At the tail of a mobile robot we need a housing for the mains inlet, main switch and battery switch. Datum: the rear face of the plinth (x, rearward), the middle plane (y), the top of the tail shelf (z). The shelf ends at x = 335 and has holes for M5 at x = 309, y = ±436. The plinth is 714 mm wide, with M6 threads at y = ±300, z = 330. On both sides of it stand cabinets, with their rear walls at x = −3. Fan inlets begin at z = 418 and must stay free. The three fittings sit in the rear wall at y = −200, 0 and 200, z = 130. Each has a 74 mm body up to 70 mm deep and four M5 on an 84 mm square; together they weigh 1.7 kg. A terminal box hangs inside on M6 studs at y = −240, −100 and 40, z = 51 and 209. Earth studs: y = −120 and −80, z = 86. Flat end plates close it at y = ±468. Dust and splashes. 100 a year.

Since separate flat plates close the ends, the box itself can be a single strip with all its bends parallel. I use 2 mm DC01, laser cut and given four bends; the fittings weigh too little to ask for more.

From the bottom, a 40 mm lip lies on the shelf, the rear wall rises 233 mm at the shelf's edge, the top slopes forward and then runs level at z = 310, and a flange turns up against the plinth. It ends at z = 342, well below the fans. The flange is trimmed to 700 mm, so that it stays on the plinth. On both sides of it the level top runs on to x = 0, past a relief 3 mm wide and 9 mm deep beside the flange. If the top were cut back as far as the relief over its whole width there, it would leave a slot 118 mm long and up to 12 mm wide at each end, through which splashes and dust fall in. The reliefs and the 3 mm left to the cabinets are closed with sealant once the box is on.

The plinth's screws pass through the flange from behind. Those of the shelf come from below into nuts pressed into the lip, because nobody can reach inside once the box is on. Each fitting gets a 76 mm hole and four of 5.5 mm. The studs are pressed into 6 mm holes.

CAD program (CadQuery, mm):

```python
"""Rear box. The brief's datum lies at x = 2003, y = 0, z = 270; the axes point the same way."""

import math
import cadquery as cq

CLEAR = {3: 3.4, 4: 4.5, 5: 5.5, 6: 6.6, 8: 9, 10: 11, 12: 13.5, 16: 17.5, 20: 22}  # ISO 273 medium
SIDES = (-1, 1)  # near, far


def grid(us, vs):
    return [(u, v) for u in us for v in vs]


def both(size, centre=0):
    return centre - size, centre + size


LENGTH = 2000
DECK_T = 4
TAIL_Z = 266
SHEET_T = 2
CLINCH_HOLE = {5: 6.4, 6: 8.7}  # for self-clinching nuts
REAR_BOX_X, REAR_BOX_Y, REAR_BOX_TOP = 2338, 470, ((2170, 580), 503)
REAR_FLOOR_SCREWS = [(REAR_BOX_X - 26, y) for y in both(436)]
REAR_TOP_SCREWS = [(y, 600) for y in both(300)]
REAR_FITTINGS = [(y, 400) for y in (-200, 0, 200)]  # mains inlet, main switch, battery switch
INLET_BOSSES = grid(both(42), both(42))
INLET_SCREWS = [(u + y, v + z) for u, v in REAR_FITTINGS for y, z in INLET_BOSSES]
TERMINAL_Z = (335, 465)
TERMINAL_STUDS = grid((-240, -100, 40), (TERMINAL_Z[0] - 14, TERMINAL_Z[1] + 14))
REAR_EARTH_STUDS = [(y, 356) for y in (-120, -80)]
CENTRE_Y = 357
PLINTH_Z = 660
PLINTH_T = 3
STUD_D = 6

half, t = REAR_BOX_Y - SHEET_T, SHEET_T
front = LENGTH + PLINTH_T
bottom = TAIL_Z + DECK_T
(top_x, top_z), rear_z = REAR_BOX_TOP
flange_z = REAR_TOP_SCREWS[0][1] + 12
slope = math.atan2(top_z - rear_z, REAR_BOX_X - top_x)

# Sheet bent at a radius of its thickness: the corners of both skins, from the floor lip to the front flange
outer = [(REAR_BOX_X, bottom), (REAR_BOX_X, rear_z), (top_x, top_z), (front + t, top_z)]
inner = [
    (REAR_BOX_X - t, bottom + t),
    (REAR_BOX_X - t, rear_z - t * math.tan((math.pi / 2 - slope) / 2)),
    (top_x - t * math.tan(slope / 2), top_z - t),
    (front, top_z - t),
]
box = (
    cq.Workplane("XZ")
    .polyline(
        [(REAR_BOX_X - 40, bottom), *outer, (front + t, flange_z)]
        + [(front, flange_z), *inner[::-1], (REAR_BOX_X - 40, bottom + t)]
    )
    .close()
    .extrude(half, both=True)
)
bends = list(zip(outer, (2 * t, 2 * t, 2 * t, t))) + list(zip(inner, (t, t, t, 2 * t)))
for (x, z), r in bends:
    box = box.edges("|Y").edges(cq.selectors.NearestToPointSelector((x, 0, z))).fillet(r)

top = cq.Workplane("XY", origin=(0, 0, top_z - t))
for side in SIDES:
    relief = (
        top.center(LENGTH + 6, side * (CENTRE_Y - 7 + half) / 2)
        .rect(12, half - (CENTRE_Y - 7))
        .extrude(PLINTH_Z - (top_z - t))
    )
    # the top runs on beside the flange, past a relief 3 wide
    tongue = (
        top.center((front + LENGTH + 12) / 2, side * (CENTRE_Y - 4 + half) / 2)
        .rect(LENGTH + 12 - front, half - (CENTRE_Y - 4))
        .extrude(t)
    )
    box = box.cut(relief).union(tongue)

floor_holes = (
    cq.Workplane("XY", origin=(0, 0, bottom))
    .pushPoints(REAR_FLOOR_SCREWS)
    .circle(CLINCH_HOLE[5] / 2)
    .extrude(t)
)
flange_holes = (
    cq.Workplane("YZ", origin=(LENGTH, 0, 0))
    .pushPoints(REAR_TOP_SCREWS)
    .circle(CLEAR[6] / 2)
    .extrude(10)
)
box = box.cut(floor_holes).cut(flange_holes)

rear = cq.Workplane("YZ", origin=(REAR_BOX_X - t, 0, 0))
for spots, d in (
    (REAR_FITTINGS, 76),
    (INLET_SCREWS, CLEAR[5]),
    (TERMINAL_STUDS + REAR_EARTH_STUDS, STUD_D),
):
    box = box.cut(rear.pushPoints(spots).circle(d / 2).extrude(t))

result = box
```
